Job: hold a plug-in power supply in its bay, and let go when a thumb pushes sideways. x is from the case front (rearward positive), y inward from the side face, z from the underside.

The side wall is 0.8 mm steel, with two 2.5 mm rivets at x 73 and 83, z 11. Its slot for the catch spans x 6.5–17, z 20.3–24.5. The catch must stand 3 to 4 mm outside, with a square face at x 7, and give way by itself on insertion. Pressed, it must go fully inside the face. The front panel (x 0–1) has a slot whose edge at y 6.9 limits the movement.

A mains plug, when fitted, spans z 7.3–41.3 from y 9.2 inward, in front of the panel. It must block the release. A moulded thumb grip, 22 long and 6.7 high, goes on the front end and has to pass below the plug.

Thumb force: 20 N at most. 100,000 a year, indoor use.

A leaf spring needs no pivot and no separate return spring, so catch, spring and lever are one strip of 1.2 mm stainless 420. It is stamped soft, because the tight bends would crack in hard strip, then hardened to 45 HRC and tumbled.

The leaf is 18.9 mm high and runs 73 mm from the first rivet to the panel. Moving it 4.9 mm to its stop takes about 14 N at the grip. Stress at the rivet hole is about 340 MPa, far below yield.

The tooth is folded out at the top edge and stands 3.5 mm proud. Its front is square to hold, and its rear is a ramp that the bay's edge pushes in. At full travel it should lie 0.4 mm inside the face.

In front of the panel the leaf turns inward. Its full-height shoulder ends at y 8, beside the plug, which blocks it. Only a tongue 4.8 mm high continues, below the plug, and two 1.8 mm holes key the moulded grip.

The model, in CadQuery:

```python
"""Latch."""

from math import cos, radians, sin
import cadquery as cq

LENGTH = 185
HEIGHT = 40
T = 0.8  # sheet
LEAF_T = 1.2
LEAF_R = 1.8
LEAF_Z = (1.6, 20.5)
LEAF_END = 88
RIVETS = [(73, 11), (83, 11)]
RIVET_D = 2.5
JOG_X, JOG_Y, SHOULDER_Y = -9.6, 10.4, 8
TONGUE_Z, TONGUE_L, LEAN = (1.1, 5.9), 24, 6  # with its grip it passes under a mains plug 34 wide
TOOTH_X, TOOTH_TIP, TOOTH_OUT, TOOTH_Z = (7, 16.5), 1.8, 3.5, 24
GRIP_KEYS, GRIP_KEY_D = (11, 19), 1.8


def rect(u, v, r):
    """A rectangle between two values of each of the sketch's axes."""
    return (
        cq.Sketch()
        .push([(sum(u) / 2, sum(v) / 2)])
        .rect(u[1] - u[0], v[1] - v[0])
        .reset()
        .vertices()
        .fillet(r)
        .reset()
    )


def bent(points, t, r):
    """The section of a bent sheet, from the corners of its middle line."""
    points = [cq.Vector(*p) for p in points]
    normals = [(b - a).normalized().cross(cq.Vector(0, 0, 1)) for a, b in zip(points, points[1:])]
    pairs = list(zip([normals[0], *normals], [*normals, normals[-1]]))
    right, left = (
        [(p + (m + n) * (side * t / 2 / (1 + m.dot(n)))).toTuple() for p, (m, n) in zip(points, pairs)]
        for side in (1, -1)
    )
    section = cq.Sketch().polygon(right + left[::-1] + right[:1])
    for k, (m, n) in enumerate(pairs[1:-1], 1):
        outer, inner = (right[k], left[k]) if m.cross(n).z > 0 else (left[k], right[k])
        section = section.vertices(cq.selectors.NearestToPointSelector(outer)).fillet(r + t).reset()
        section = section.vertices(cq.selectors.NearestToPointSelector(inner)).fillet(r).reset()
    return section


TONGUE = cq.Plane(
    origin=(JOG_X, JOG_Y, sum(TONGUE_Z) / 2),
    xDir=(-cos(radians(LEAN)), sin(radians(LEAN)), 0),
    normal=(sin(radians(LEAN)), cos(radians(LEAN)), 0),
)

y, z = T + LEAF_T / 2, TOOTH_Z - LEAF_T / 2
tip = TONGUE.toWorldCoords((TONGUE_L, 0, 0))

latch = (
    cq.Workplane("XY", origin=(0, 0, TONGUE_Z[0]))
    .placeSketch(bent([(LEAF_END, y), (JOG_X, y), (JOG_X, JOG_Y), (tip.x, tip.y)], LEAF_T, LEAF_R))
    .extrude(LEAF_Z[1] - TONGUE_Z[0])
)

# the leaf clears the base's bend
clearance = (
    cq.Workplane("XZ", origin=(0, T + LEAF_T, 0))
    .placeSketch(rect((JOG_X / 2, LENGTH), (-5, LEAF_Z[0]), 0.8))
    .extrude(LEAF_T)
)
latch = latch.cut(clearance)

# the shoulder that a mains plug blocks
shoulder = (
    cq.Workplane("YZ")
    .placeSketch(rect((SHOULDER_Y, 30), (TONGUE_Z[1], HEIGHT), 0.8))
    .extrude(-50)
)
latch = latch.cut(shoulder)

tooth = (
    cq.Workplane("YZ", origin=(TOOTH_X[0], 0, 0))
    .placeSketch(bent([(y, LEAF_Z[1] - 1), (y, z), (-TOOTH_OUT, z)], LEAF_T, LEAF_R))
    .extrude(TOOTH_X[1] - TOOTH_X[0])
)
latch = latch.union(tooth)

# the tooth's ramp
ramp = (
    cq.Workplane("XY")
    .polyline([(TOOTH_X[0] + TOOTH_TIP, -TOOTH_OUT), (TOOTH_X[1], -TOOTH_OUT), (TOOTH_X[1], 0)])
    .close()
    .extrude(HEIGHT)
)
latch = latch.cut(ramp)

rivet_holes = cq.Workplane("XZ").pushPoints(RIVETS).circle((RIVET_D + 0.1) / 2).extrude(2.5, both=True)
latch = latch.cut(rivet_holes)

grip_holes = (
    cq.Workplane(TONGUE)
    .pushPoints([(x, 0) for x in GRIP_KEYS])
    .circle(GRIP_KEY_D / 2)
    .extrude(1, both=True)
)
latch = latch.cut(grip_holes)

result = latch
```
